This stud joins a BT40 tool holder to the spindle's gripper and passes coolant. Sizes in mm; heights from the holder's end face, positive towards the gripper.

- Gripper: knob 15, neck 10 (both +0/−0.1); 45° pulling face, outer edge at +28; end at +35. Neck size needed from +13.
- Holder: counterbore 17 H7 down to −6, mouth chamfered to 18; M16 × 2 from there to −28. The stud stops on the end face, within 23 diameter.
- Seal: bought O-ring 14 × 1.5, working against the counterbore.
- Coolant tube: 60° conical tip in a mouth 6 across. Emulsion, 70 bar, 20 l/min, 10 bar loss at most.
- Tightening: 19 jaw, 60 to 80 Nm.
- Pull: 15 kN at each tool change, fingers sliding on the knob; proof 25 kN.
- Speed: 12,000 rpm.
- Quantity: 6,000 a year.

The knob needs a hard skin and the thread a tough core, so I turn the stud from 20MnCr5 bar and case-harden it with the thread stopped off. The working faces are then ground between the 60° mouths of the bore.

A 4 bore loses about 7 bar and leaves 65 mm² of neck: 383 MPa at proof. R4 joins neck and collar below the fingers' reach.

The tip ends at −25, clear of the hole's bottom, so the collar seats first. A plain 13 nose starts the thread, and a 13 relief lets the threading tool run out.

The pilot is 17 h7. Its groove, 14.6 at the floor and 2 wide, squeezes the ring by 18%; R0.5 at the floor eases the preload's path.

Two opposed flats keep the balance. They stop above a 2 high rim, so the seat stays a full ring. An undercut beside the pilot clears the grinding wheel's corner.

The model, in build123d:

```python
"""Stud."""

from math import radians, tan
from build123d import *

LENGTH = 60
SEAT_Z = 25  # from the threaded tip to the collar's underside
EDGE = 0.3  # chamfer of nose and pilot, drop of the flats' chamfer, run-out of the ground neck
SHOULDER_R = 0.5  # at the roots of rim and flats
OVERRUN = 2  # of a cut, past the metal
THREAD_D = 16
PITCH = 2
THREAD_ANGLE = 60
THREAD_DEPTH = 0.613 * PITCH
THREAD_ROOT = PITCH / 6  # width
TURNS = 8  # with the run-outs
CORE_D = 13  # nose and relief, under the thread's root
NOSE_LENGTH = 2.5
RELIEF_LENGTH = 2.5
RELIEF_R = PITCH / 2  # DIN 76
PILOT_D = 17 - 0.01  # middle of h7
PILOT_LENGTH = 5
UNDERCUT_LENGTH = 1
UNDERCUT_DEPTH = 0.3
UNDERCUT_R = 0.5
UNDERCUT_ANGLE = 3  # of its run-out into the seat; DIN 509 F has 8
SEAT_D = 19  # where the flat seat begins
GROOVE_D = 14.6
GROOVE_WIDTH = 2
GROOVE_UNDER_SEAT = 2.6  # to its middle
GROOVE_EDGE = 0.2  # chamfer of its lips
GROOVE_R = 0.5  # at its floor, which carries the preload
RIM_D = 23
RIM_HEIGHT = 2
RIM_CHAMFER = 0.5
COLLAR_D = 22.4
COLLAR_HEIGHT = 6
COLLAR_SLOPE = 10
COLLAR_R = 0.6
ACROSS_FLATS = 19 - 0.15  # middle of +0/-0.3
NECK_D = 10 - 0.05  # middle of +0/-0.1
ROOT_D = NECK_D + 0.3  # the neck below its ground length
ROOT_HEIGHT = 11  # from the seat to the ground length
ROOT_R = 4
KNOB_D = 15 - 0.05  # middle of +0/-0.1
PULL_HEIGHT = 28  # from the seat to the pulling face's outer edge
PULL_ANGLE = 45
PULL_R = 1
LEAD_HEIGHT = 4
LEAD_ANGLE = 30
TOP_CHAMFER = 0.5  # unground, between lead-in cone and top
TOP_R = 0.8
BORE_D = 4
CENTRE_D = 6
CENTRE_ANGLE = 60
THREAD_CHAMFER = (THREAD_D - CORE_D) / 2
PILOT_Z = SEAT_Z - PILOT_LENGTH
RELIEF_Z = PILOT_Z - RELIEF_LENGTH
GROOVE_Z = SEAT_Z - GROOVE_UNDER_SEAT
UNDERCUT_D = PILOT_D - 2 * UNDERCUT_DEPTH
UNDERCUT_Z = SEAT_Z - UNDERCUT_LENGTH
RIM_Z = SEAT_Z + RIM_HEIGHT
COLLAR_Z = SEAT_Z + COLLAR_HEIGHT
FLAT_X = ACROSS_FLATS / 2
FLAT_TOP_Z = COLLAR_Z - EDGE
ROOT_Z = SEAT_Z + ROOT_HEIGHT
PULL_Z = SEAT_Z + PULL_HEIGHT
LEAD_D = KNOB_D - 2 * (LEAD_HEIGHT - TOP_CHAMFER) * tan(radians(LEAD_ANGLE))
NOSE = [(CORE_D - 2 * EDGE, 0, 0), (CORE_D, EDGE, 0), (CORE_D, NOSE_LENGTH, 0)]
THREAD = [(THREAD_D, NOSE_LENGTH + THREAD_CHAMFER, 0), (THREAD_D, RELIEF_Z - THREAD_CHAMFER, 0)]
RELIEF = [(CORE_D, RELIEF_Z, RELIEF_R), (CORE_D, PILOT_Z, RELIEF_R)]
PILOT = [(PILOT_D - 2 * EDGE, PILOT_Z, 0), (PILOT_D, PILOT_Z + EDGE, 0), (PILOT_D, UNDERCUT_Z, 0)]
UNDERCUT = [
    (UNDERCUT_D, UNDERCUT_Z + UNDERCUT_DEPTH, UNDERCUT_R),
    (UNDERCUT_D, SEAT_Z + (SEAT_D - UNDERCUT_D) / 2 * tan(radians(UNDERCUT_ANGLE)), UNDERCUT_R),
    (SEAT_D, SEAT_Z, 0),
]
RIM = [(RIM_D - 2 * RIM_CHAMFER, SEAT_Z, 0), (RIM_D, SEAT_Z + RIM_CHAMFER, 0), (RIM_D, RIM_Z - RIM_CHAMFER, 0)]
COLLAR = [
    (COLLAR_D, RIM_Z, SHOULDER_R),
    (COLLAR_D, COLLAR_Z, COLLAR_R),
    (ROOT_D, COLLAR_Z + (COLLAR_D - ROOT_D) / 2 * tan(radians(COLLAR_SLOPE)), ROOT_R),
]
NECK = [(ROOT_D, ROOT_Z, 0), (NECK_D, ROOT_Z + EDGE, 0)]
KNOB = [
    (NECK_D, PULL_Z - (KNOB_D - NECK_D) / 2 / tan(radians(PULL_ANGLE)), PULL_R),
    (KNOB_D, PULL_Z, 0),
    (KNOB_D, LENGTH - LEAD_HEIGHT, 0),
    (LEAD_D, LENGTH - TOP_CHAMFER, 0),
]
TOP = [(LEAD_D - 2 * TOP_CHAMFER, LENGTH, TOP_R)]
OUTLINE = NOSE + THREAD + RELIEF + PILOT + UNDERCUT + RIM + COLLAR + NECK + KNOB + TOP


def thread_turn():
    """One turn of the thread's groove, open a little beyond the crests."""
    root, mouth = THREAD_D / 2 - THREAD_DEPTH, THREAD_D / 2 + PITCH / 20
    narrow = THREAD_ROOT / 2
    wide = narrow + (mouth - root) * tan(radians(THREAD_ANGLE / 2))
    with BuildPart() as turn:
        with BuildLine():
            Helix(pitch=PITCH, height=PITCH, radius=root)
        with BuildSketch(Plane.XZ):
            Polygon((root, -narrow), (mouth, -wide), (mouth, wide), (root, narrow), align=None)
        sweep(is_frenet=True)
    return turn.part


turn = thread_turn()
with BuildPart() as stud:
    # Turned body
    with BuildSketch(Plane.XZ) as section:
        Polygon((0, 0), *[(d / 2, z) for d, z, _ in OUTLINE], (0, LENGTH), align=None)
        for d, z, radius in OUTLINE:
            if radius:
                fillet(section.vertices().sort_by_distance((d / 2, z))[0], radius)

        # Seal groove
        with Locations((PILOT_D / 2, GROOVE_Z)):
            RectangleRounded(PILOT_D - GROOVE_D, GROOVE_WIDTH, GROOVE_R, mode=Mode.SUBTRACT)
        chamfer(section.vertices().sort_by_distance((PILOT_D / 2, GROOVE_Z))[:2], GROOVE_EDGE)
    revolve(axis=Axis.Z)

    # Thread, running out into nose and relief
    with Locations(*[(0, 0, (n + 1) * PITCH) for n in range(TURNS)]):
        add(turn, mode=Mode.SUBTRACT)

    # Spanner flats, each with a rounded root and a chamfered top
    outside, above = RIM_D / 2 + OVERRUN, FLAT_TOP_Z + OVERRUN
    with BuildSketch(Plane.XZ) as flats:
        Polygon((FLAT_X, RIM_Z), (outside, RIM_Z), (outside, above), (FLAT_X - OVERRUN, above), (FLAT_X, FLAT_TOP_Z), align=None)
        fillet(flats.vertices().sort_by_distance((FLAT_X, RIM_Z))[0], SHOULDER_R)
        mirror(about=Plane.YZ)
    extrude(amount=outside, both=True, mode=Mode.SUBTRACT)

    # Coolant passage
    with Locations(Plane.XY.offset(LENGTH), -Plane.XY):
        CounterSinkHole(BORE_D / 2, CENTRE_D / 2, counter_sink_angle=CENTRE_ANGLE)

result = stud.part
```
